Thin plastic covers on a floor vehicle are held down by M5 button-head screws, driven from above into hexagonal posts 10 mm across flats. A platform passes close over the covers, so no screw may stand above them. This part carries the cover on the post and sinks the screw.

- Cover: ABS, 3.5 mm thick, with a 22 mm hole over each post.
- Screw head: 9.5 mm across, 2.8 mm high, turned with a hex key.
- The post's length will be set to suit this part.
- The cover's underside is flat to at least 18 mm from the hole's centre.
- The part stays with the cover when the screw is out.
- Dry hall, powder dust.
- 2,400 a year.

With 2,400 a year of one small round shape, a mould is justified. I use ABS, the cover's own material, so the two bond well.

The cup has a 35 mm flange, 2.5 mm thick, which is glued under the cover and gives a 6.5 mm wide ring of bond round the hole. The bore continues the cover's 22 mm hole, so a key and fingertips reach the screw. The floor lies 11 mm below the cover's underside, which puts the 2.8 mm head well out of the platform's way. It is 2.5 mm thick, with a 6 mm hole that gives the M5 screw half a millimetre of play all round.

The bore narrows by 0.3 mm in radius towards the floor, and the outside tapers likewise, so the part leaves both mould halves. Inside corners have a radius of 1.3 mm, and the outer bottom edge follows the inner one to keep the wall even.

The model, in CadQuery:

```python
"""Screw cup."""

import cadquery as cq

CUP_BORE = 22

MOULD_R = 1.3
CUP_H, CUP_FLOOR = 13.5, 2.5

r = CUP_BORE / 2
piece = (
    cq.Workplane("XZ")
    .polyline([(3, 0), (r + 2.2, 0), (r + 2.5, CUP_H - 2.5), (r + 6.5, CUP_H - 2.5), (r + 6.5, CUP_H), (r, CUP_H), (r - 0.3, CUP_FLOOR), (3, CUP_FLOOR)])
    .close()
    .revolve(360, (0, 0), (0, 1))
)
for z, which, radius in ((0, -1, MOULD_R + CUP_FLOOR), (CUP_FLOOR, -1, MOULD_R), (CUP_H - 2.5, 0, MOULD_R)):
    piece = (
        piece.edges("%CIRCLE")
        .filter(lambda e: abs(e.Center().z - z) < 0.1)
        .edges(cq.selectors.RadiusNthSelector(which))
        .fillet(radius)
    )

result = piece
```
